Underside of a welded switch case, 1,070 mm long and 260 mm deep. The operating shaft comes out through it.

Requirements (x from the load end, y forward from the rear):
- Follow the case outline: rear at y = 0 for x = 0 to 250 and 850 to 1,070, and at y = 50 between. Lap and weld to the end pans and the back panel.
- Shaft at x = 744, y = 146. The finished switch unit slides in from the front, with hub flanges 48 mm across.
- The unit's 5 mm frame plate then lies against the inside, from x = 540 to 844. At the front edge it still reaches at least 40 mm to each side of the shaft. Four M8 screws hold it at x = 574 and 804, y = 101 and 191. The handle puts 60 N·m into them.
- Cover pivot, M6, at x = -14, y = 248; cover screw, M5, at x = 830, y = 248.
- IP20, indoors. 400 a year.

The difficulty is the shaft: it arrives with its hubs already on, so a plain round hole will not do. I cut a notch 68 mm wide, open to the front, which passes the 48 mm flanges with 10 mm to spare on each side. The frame plate closes it again from inside.

The wall is 1.5 mm DC01, laser-cut and folded. Lips 18 mm deep turn up over the outsides of the pans, at the rear and at the ends, with six 6 mm holes in the rear lips for plug welds. A 12 mm flange stiffens the front edge and stops on both sides of the notch, at x = 534 and 854, so that the frame plate can slide in between. Round reliefs let neighbouring bends fold without tearing.

The frame screws stand about 123 mm from the middle of their group, so 60 N·m puts about 120 N on each. Their holes are 9 mm. A rounded ear beyond the load end carries the cover's pivot.

The model, in CadQuery:

```python
"""Bottom wall."""

import cadquery as cq

LENGTH = 1070
DEPTH = 260
T, BEND = 1.5, 3  # sheet, bent at a radius of T; the outside radius
RECESS_X, RECESS_Y = (250, 850), 50
LIP = 18
CORNER = 1.5
PLUG_WELDS, PLUG_WELD_Z = (26, 99, 226, 879, 969, 1048), -11
PIVOT = (-14, 248)
AXIS_X = 744
AXIS_Y = 146
FRAME_SCREWS = [(x, y) for x in (-170, 60) for y in (-45, 45)]
COVER_SCREW = (86, PIVOT[1] - AXIS_Y)
NOTCH = 68


def folded(plane, points, lo, hi):
    """Sheet with one square bend, from lo to hi along the plane's normal. The points follow its outer face."""
    start, corner, end = [cq.Vector(*p) for p in points]
    a, b = start - corner, end - corner
    u, v = a.normalized(), b.normalized()

    def at(i, j):
        """The point i along the first leg and j along the second, from the corner."""
        p = corner + u * i + v * j
        return p.x, p.y

    return (
        cq.Workplane(plane)
        .workplane(offset=lo)
        .moveTo(*at(a.Length, 0))
        .lineTo(*at(BEND, 0))
        .tangentArcPoint(at(0, BEND), relative=False)
        .lineTo(*at(0, b.Length))
        .lineTo(*at(T, b.Length))
        .lineTo(*at(T, BEND))
        .tangentArcPoint(at(BEND, T), relative=False)
        .lineTo(*at(a.Length, T))
        .close()
        .extrude(hi - lo)
    )


def wall():
    """Top or bottom wall: its outer face is z = 0, and its lips lap over the pans."""
    left, right = RECESS_X
    edge, front, lip_end = RECESS_Y - T, DEPTH - BEND, PIVOT[1] - 16
    ear = front - PIVOT[1]
    piece = (
        cq.Workplane("XY")
        .moveTo(T, T)
        .lineTo(left - T, T)
        # bend reliefs at the recess
        .lineTo(left - T, edge - 4)
        .threePointArc((left - T - 2, edge - 2), (left - T, edge))
        .lineTo(right + T, edge)
        .threePointArc((right + T + 2, edge - 2), (right + T, edge - 4))
        .lineTo(right + T, T)
        .lineTo(LENGTH - T, T)
        .lineTo(LENGTH - T, front)
        # the shaft goes in from the front
        .lineTo(AXIS_X + NOTCH / 2, front)
        .lineTo(AXIS_X + NOTCH / 2, AXIS_Y)
        .threePointArc((AXIS_X, AXIS_Y - NOTCH / 2), (AXIS_X - NOTCH / 2, AXIS_Y))
        .lineTo(AXIS_X - NOTCH / 2, front)
        # ear for the cover
        .lineTo(PIVOT[0], front)
        .threePointArc((PIVOT[0] - ear, PIVOT[1]), (PIVOT[0], PIVOT[1] - ear))
        .lineTo(T, lip_end + 7)
        # bend relief at the ear
        .threePointArc((T + 3.5, lip_end + 3.5), (T, lip_end))
        .close()
        .extrude(-T)
    )
    piece = piece.pushPoints([(AXIS_X + x, AXIS_Y + y) for x, y in FRAME_SCREWS]).hole(9)
    piece = piece.pushPoints([PIVOT]).hole(6.2)
    piece = piece.pushPoints([(AXIS_X + COVER_SCREW[0], PIVOT[1])]).hole(5.3)

    for lo, hi in ((T, left - T), (right + T, LENGTH - T)):
        piece = piece.union(folded("YZ", [(5, 0), (-T, 0), (-T, -LIP)], lo + CORNER, hi - CORNER))
    for x, hi in ((-T, lip_end), (right - T, edge - 4)):
        piece = piece.union(folded("ZX", [(-LIP, x), (0, x), (0, x + 5)], T + CORNER, hi))
    for x, hi in ((LENGTH + T, lip_end), (left + T, edge - 4)):
        piece = piece.union(folded("ZX", [(0, x - 5), (0, x), (-LIP, x)], T + CORNER, hi))
    for lo, hi in ((4, AXIS_X - 210), (AXIS_X + 110, LENGTH - 4)):
        piece = piece.union(folded("YZ", [(DEPTH, -12), (DEPTH, 0), (front - 2, 0)], lo, hi))

    plug_welds = (
        cq.Workplane("XZ")
        .pushPoints([(x, PLUG_WELD_Z) for x in PLUG_WELDS])
        .circle(6 / 2)
        .extrude(2, both=True)
    )
    return piece.cut(plug_welds)


result = wall().mirror("XY")
```
